This piece carries the shoulder motor of a welding robot and closes the grease room of the reducer behind it. Z 0 is its seat in the turret, and Z runs toward the motor.

Turret: a recess 218 mm across and 27 mm deep, a 148 H7 bore behind the seat with an O-ring round its mouth, and eight M8 on a 196 mm circle, the first at 22.5°. The bore is free for 30 mm behind the seat.

Motor: 130 mm square, 12.5 kg, 218 mm long, face at Z 54, pilot 110 mm and 6 mm high, four M8 on a 145 mm circle at 45°. Its peak torque is about 31 N m. The input gear on its shaft has a hub of 35 mm, on which a 35 x 52 x 7 lip seal runs; the seal must lie between Z 30 and 47. Make 400 a year.

The shape is a round plate with a square tower on it, which a sand casting gives nearly finished. The loads are small: the motor's weight makes about 12.5 x 9.81 x 0.16 = 20 N m at the seat. Ductile iron holds the M8 threads well.

The plate is 215 mm across and 14 mm thick, so it drops into the recess with 1.5 mm to spare. Eight low bosses are spot-faced at Z 17 for the screw heads. An 8 mm long pilot centres it in the 148 mm bore.

The tower ends in the motor's face at Z 54. The 110 mm motor pilot and the 52 mm seal seat are bored from that side in one set-up, so the seal runs true to the shaft. The seat goes down to Z 31. Below it the casting is hollowed out up to Z 22, which saves iron and leaves 9 mm under the seal.

The part in build123d (millimetres):

```python
"""Motor adapter."""

import math
from dataclasses import dataclass
from build123d import *

STOCK = 3  # machining stock on castings
DRAFT = math.tan(math.radians(1.5))
LEAD = 0.5  # lead-in chamfer
SLIP = 0.04  # a pilot is so much under its H7 bore
MARK_WIDE = 4  # a zero mark takes a gauge of this width
PITCH = {3: 0.5, 4: 0.7, 5: 0.8, 6: 1, 8: 1.25, 10: 1.5, 12: 1.75, 16: 2, 20: 2.5}
CLEAR = {3: 3.4, 4: 4.5, 5: 5.5, 6: 6.6, 8: 9, 10: 11, 12: 13.5, 16: 18}
HEAD = {3: 5.5, 4: 7, 5: 8.5, 6: 10, 8: 13, 10: 16, 12: 18}
COUNTERBORE = {3: 6.5, 4: 8, 5: 10, 6: 11, 8: 15, 10: 18, 12: 20}
WAYS = {"+X": (1, 0, 0), "-X": (-1, 0, 0), "+Y": (0, 1, 0), "-Y": (0, -1, 0), "+Z": (0, 0, 1), "-Z": (0, 0, -1)}
MIDDLE = ((0, 0),)


def point(way, level, at=(0, 0)):
    """The point at level along the axis of way; at holds the other two coordinates, in the order x, y, z."""
    xyz = list(at)
    xyz.insert("XYZ".index(way[1]), level)
    return Vector(*xyz)


def spot(way, level, at=(0, 0)):
    """That point as a place whose z looks along way."""
    return Plane(point(way, level, at), x_dir=(0, 1, 0) if way[1] == "X" else (1, 0, 0), z_dir=WAYS[way]).location


def polar(r, angle, centre=(0, 0)):
    return centre[0] + r * math.cos(math.radians(angle)), centre[1] + r * math.sin(math.radians(angle))


def ring(d, count, start=0, centre=(0, 0), skip=()):
    return [polar(d / 2, start + 360 * k / count, centre) for k in range(count) if k not in skip]


def swung(corners, angle, centre=(0, 0)):
    """The corners, turned about the origin and then moved to centre."""
    return [(*polar(a, angle, polar(b, angle + 90, centre)), *radius) for a, b, *radius in corners]


def outline_edges(axis, level, corners):
    """Lines and arcs square to the axis, through corners (a, b) or (a, b, radius)."""
    tips = [point("+" + axis, level, c[:2]) for c in corners]
    bends = []
    for k, tip in enumerate(tips):
        back, on = (tips[k - 1] - tip).normalized(), (tips[(k + 1) % len(tips)] - tip).normalized()
        radius = corners[k][2] if len(corners[k]) > 2 else 0
        half = math.radians(back.get_angle(on)) / 2
        run = radius / math.tan(half)
        bends.append((tip + back * run, tip + (back + on).normalized() * (radius / math.sin(half) - radius) if radius else None, tip + on * run))
    edges = []
    for (start, mid, end), (following, _, _) in zip(bends, bends[1:] + bends[:1]):
        edges += [Edge.make_three_point_arc(start, mid, end)] if mid is not None else []
        edges += [Edge.make_line(end, following)] if (end - following).length > 1e-4 else []
    return edges


def outline(axis, level, corners):
    return Wire(outline_edges(axis, level, corners))


def inset(corners, by):
    """The same corners with every side moved inward; a negative distance moves them out."""
    turn = math.copysign(1, sum(p[0] * q[1] - q[0] * p[1] for p, q in zip(corners, [*corners[1:], corners[0]])))
    out = []
    for k, c in enumerate(corners):
        u, v = (Vector(*c[:2]) - Vector(*corners[k - 1][:2])).normalized(), (Vector(*corners[(k + 1) % len(corners)][:2]) - Vector(*c[:2])).normalized()
        shift = (Vector(-u.Y, u.X) + Vector(-v.Y, v.X)) * (turn * by / (1 + u.dot(v)))
        radius = max(c[2] - by * math.copysign(1, turn * u.cross(v).Z), 1) if len(c) > 2 and c[2] else 0
        out.append((c[0] + shift.X, c[1] + shift.Y, radius))
    return out


def oblong(a0, a1, b0, b1, r=0):
    return [(a0, b0, r), (a1, b0, r), (a1, b1, r), (a0, b1, r)]


def prism(axis, corners, start, end):
    return Solid.extrude(Face(outline(axis, start, corners)), point("+" + axis, end - start))


def tapered(axis, corners, rows):
    """A body of planes and cones: the outline, moved inward at each level by rows of (level, distance)."""
    rims = [outline_edges(axis, level, inset(corners, by)) for level, by in rows]
    faces = [Face(Wire(rims[0])), Face(Wire(rims[-1]))]
    for a, b in (pair for low, high in zip(rims, rims[1:]) for pair in zip(low, high, strict=True)):
        if a.geom_type == GeomType.LINE:
            faces.append(Face(Wire.make_polygon([a @ 0, a @ 1, b @ 1, b @ 0])))
        elif (b.arc_center - a.arc_center).cross(a.normal()).length < 1e-6:
            faces.append(Face.revolve(Edge.make_line(a @ 0, b @ 0), math.degrees(a.length / a.radius), Axis(a.arc_center, (a @ 0 - a.arc_center).cross(a % 0))))
        else:
            faces.append(Face.make_surface_from_curves(a, b))
    return Solid(Shell(faces)).fix()


def drafted(axis, corners, parting, *ends, edge=0):
    """A prism that is widest at the parting and leans in toward each end; edge breaks the rim of the ends."""
    rows = [(parting, 0)]
    for end in ends:
        lean = abs(end - parting) * DRAFT
        rows += [(end - math.copysign(edge, end - parting), lean), (end, lean + edge)] if edge else [(end, lean)]
    return tapered(axis, corners, sorted(rows))


def lathed(axis, profile, at=(0, 0)):
    """A body of revolution; profile: (radius, level) or (radius, level, corner radius) all round its half section."""
    return spot("+" + axis, 0, at) * Solid.revolve(Face(outline("Y", 0, profile)), 360, Axis.Z)


def rod(axis, d, start, end, at=(0, 0)):
    return spot("+" + axis, min(start, end), at) * Solid.make_cylinder(d / 2, abs(end - start))


def boss(axis, d, parting, *ends, at=(0, 0), edge=0):
    """A drafted round boss, d across at the parting."""
    rim = sorted([(d / 2, parting, 0), *((d / 2 - abs(end - parting) * DRAFT, end, edge) for end in ends)], key=lambda p: p[1])
    return lathed(axis, [(0, rim[0][1]), *rim, (0, rim[-1][1])], at)


@dataclass
class Facing:
    """A flat face that looks along way: a ring (outside, inside) about at, or a field (a0, a1, b0, b1)."""
    name: str
    way: str
    level: float
    size: tuple
    at: tuple = (0, 0)
    stock: float = STOCK

    def cutters(self):
        far = self.level + int(self.way[0] + "1") * (self.stock + 1)
        if len(self.size) == 4:
            return [prism(self.way[1], oblong(*self.size), self.level, far)]
        return [rod(self.way[1], self.size[0], self.level, far, self.at)]


@dataclass
class Seat:
    """Round, flat-bottomed bores below a face; cored: the hole that is there before; above: metal over the face."""
    name: str
    way: str
    level: float
    d: float
    depth: float
    at: tuple = MIDDLE
    cored: float = 0
    fit: bool = False
    lead: float = LEAD
    above: float = 0

    def cutters(self):
        r, top = self.d / 2, self.above + 0.5
        mouth = [(r, -self.lead), (r + self.lead, 0), (r + self.lead, top)] if self.lead else [(r, top)]
        tool = lathed("Z", [(0, -self.depth), (r, -self.depth), *mouth, (0, top)])
        return [spot(self.way, self.level, p) * tool for p in self.at]


@dataclass
class Spigot:
    """A round pilot whose end lies at level; the face round it is cleared out to the diameter clear."""
    name: str
    way: str
    level: float
    d: float
    depth: float
    clear: float
    at: tuple = (0, 0)

    def cutters(self):
        r = self.d / 2
        return [spot(self.way, self.level, self.at) * lathed("Z", [(r, -self.depth), (self.clear / 2, -self.depth), (self.clear / 2, 1), (r - LEAD, 1), (r - LEAD, 0), (r, -LEAD)])]


@dataclass
class Pocket:
    """A milled pocket with rounded corners."""
    name: str
    way: str
    level: float
    corners: list
    depth: float
    above: float = 0

    def cutters(self):
        sign = int(self.way[0] + "1")
        return [prism(self.way[1], self.corners, self.level - sign * self.depth, self.level + sign * (self.above + 0.5))]


@dataclass
class Notch:
    """A zero mark: a radial slot in a face. At the zero of an axis it stands in line with the one on the next link."""
    name: str
    way: str
    level: float
    radii: tuple
    angle: float
    depth: float
    centre: tuple = (0, 0)
    above: float = 0

    def cutters(self):
        half = MARK_WIDE / 2
        slot = swung(oblong(self.radii[0] - half, self.radii[1] + half, -half, half, half), self.angle, self.centre)
        return Pocket(self.name, self.way, self.level, slot, self.depth, self.above).cutters()


@dataclass
class Holes:
    """Like holes below a face. kind: drill, flat (flat-bottomed), tap (d is the thread) or ream; sunk: a counterbore (diameter, depth)."""
    name: str
    way: str
    level: float
    at: list
    d: float
    depth: float
    kind: str = "drill"
    through: bool = False
    sunk: tuple = ()
    above: float = 0

    @property
    def pilot(self):
        """The drill, and how deep its full diameter goes."""
        if self.kind == "tap":
            return round(self.d - PITCH[self.d] + 0.01, 1), self.depth + (0.5 if self.through else 2.5 * PITCH[self.d])
        return self.d - 0.2 * (self.kind == "ream"), self.depth + (0.5 if self.through else self.kind == "ream")

    def cutters(self):
        (drill, deep), r, top = self.pilot, self.d / 2, self.above + 0.5
        if self.through or self.kind == "flat":
            tip = [(0, -deep), (r, -deep)]
        else:
            tip = [(0, -deep - drill / 2 * math.tan(math.radians(20))), (drill / 2, -deep)]
            tip += [(drill / 2, -self.depth), (r, -self.depth)] if self.kind != "drill" else []
        mouth = [(r, -self.sunk[1]), (self.sunk[0] / 2, -self.sunk[1]), (self.sunk[0] / 2, top)] if self.sunk else [(r, top)]
        tool = lathed("Z", [*tip, *mouth, (0, top)])
        return [spot(self.way, self.level, p) * tool for p in self.at]

    def threads(self):
        return [{"male": False, "d": self.d, "pitch": PITCH[self.d], "from": list(point(self.way, self.level, p)),
                 "to": list(point(self.way, self.level, p) - Vector(WAYS[self.way]) * self.depth)} for p in self.at if self.kind == "tap"]


@dataclass
class Port:
    """A hole that is drilled in a jig from mouth along a direction; tap: its thread and that thread's depth."""
    name: str
    mouth: tuple
    along: tuple
    d: float
    depth: float
    tap: tuple = ()

    def cutters(self):
        wide = [(self.d / 2, -self.tap[1]), (self.tap[0] / 2, -self.tap[1]), (self.tap[0] / 2, 2)] if self.tap else [(self.d / 2, 2)]
        return [self.place() * lathed("Z", [(0, -self.depth - 0.3 * self.d), (self.d / 2, -self.depth), *wide, (0, 2)])]

    def place(self):
        return Plane(self.mouth, z_dir=-Vector(self.along)).location

    def threads(self):
        return [thread(self.tap[0], self.mouth, Vector(self.mouth) + Vector(self.along).normalized() * self.tap[1])] if self.tap else []


def machine(*features):
    """Cuts the features from the part that is being built: faces and seats first, then the holes."""
    for kinds in ((Facing, Spigot, Seat, Pocket), (Notch, Holes, Port)):
        if tools := [tool for f in features if isinstance(f, kinds) for tool in f.cutters()]:
            add(tools, mode=Mode.SUBTRACT, clean=False)


def thread(d, start, end, male=False, pitch=None):
    return {"male": male, "d": d, "pitch": pitch or PITCH[d], "from": list(start), "to": list(end)}


@dataclass(frozen=True)
class Motor:
    size: float
    pilot: float
    pilot_high: float
    circle: float
    screw: int
    flange: float
    shaft: int
    shaft_long: float
    stator_end: float
    brake_end: float
    end: float
    end_screw: int

    def holes(self, centre=(0, 0)):
        return ring(self.circle, 4, 45, centre)

    @property
    def shoulder(self):
        """A hub stops here, clear of the pilot's face."""
        return self.pilot_high + 1

    def tapped(self):
        return Holes("shaft end", "+Z", self.shaft_long, MIDDLE, self.end_screw, 2.5 * self.end_screw, "tap")

    def body(self, start, end, size):
        """The frame's square section, with its corners cleared for the screws."""
        near, far = self.circle / 2 / math.sqrt(2) - HEAD[self.screw] / 2 - 1.5, size / 2
        corner = [(far, near - 5, 2), (far - 4, near, 0), (near, near, 4), (near, far - 4, 0), (near - 5, far, 2)]
        turn = lambda c, k: (*[(c[0], c[1]), (-c[1], c[0]), (-c[0], -c[1]), (c[1], -c[0])][k], c[2])
        return prism("Z", [turn(c, k) for k in range(4) for c in corner], -end, -start)


BIG_MOTOR = Motor(130, 110, 6, 145, 8, 14, 22, 55, 158, 188, 218, 8)
ADAPTER_X = 38
J2_MOTOR_X = 92
ADAPTER_PILOT, ADAPTER_SCREWS = 148, ring(196, 8, 22.5)
ADAPTER_THICK = 14
ADAPTER_HIGH = J2_MOTOR_X - ADAPTER_X
ADAPTER_BOSS, ADAPTER_SEAT = ADAPTER_THICK + 5, ADAPTER_THICK + 3
ADAPTER_CUTS = [
    Facing("pilot's end", "-Z", -8, (ADAPTER_PILOT + 2 * STOCK, 100)),
    Spigot("pilot", "-Z", -8, ADAPTER_PILOT - SLIP, 8, 226),
    Facing("motor face", "+Z", ADAPTER_HIGH, (-68, 68, -68, 68)),
    Seat("motor pilot", "+Z", ADAPTER_HIGH, BIG_MOTOR.pilot, BIG_MOTOR.pilot_high + 1, cored=36, fit=True),
    Seat("seal seat", "+Z", ADAPTER_HIGH - BIG_MOTOR.pilot_high - 1, 52, 16, cored=36, fit=True),
    Holes("motor screws", "+Z", ADAPTER_HIGH, BIG_MOTOR.holes(), 8, 18, "tap"),
    Holes("adapter screws", "-Z", 0, ADAPTER_SCREWS, CLEAR[8], ADAPTER_BOSS, through=True),
    Holes("spot faces", "+Z", ADAPTER_BOSS, ADAPTER_SCREWS, COUNTERBORE[8], ADAPTER_BOSS - ADAPTER_SEAT, "flat"),
]


def adapter_outside():
    with BuildPart() as part:
        add(boss("Z", 215, 0, -STOCK, ADAPTER_THICK))
        add(boss("Z", ADAPTER_PILOT + 2 * STOCK, 0, -8 - STOCK))
        add(drafted("Z", oblong(-67, 67, -67, 67, 16), 0, ADAPTER_HIGH + STOCK))
        add(drafted("Z", oblong(-72, 72, -72, 72, 30), 0, ADAPTER_HIGH - 14, edge=2))
        add([boss("Z", 18.5, 0, ADAPTER_BOSS, at=p) for p in ADAPTER_SCREWS])
    return part.part


def adapter_room():
    return lathed("Z", [(0, -40), (58, -40), (59, 0), (57, 22, 8), (19.5, 22, 3), (19, ADAPTER_HIGH + 30), (0, ADAPTER_HIGH + 30)])


with BuildPart() as part:
    add(adapter_outside() - adapter_room())
    machine(*ADAPTER_CUTS)

result = part.part
```
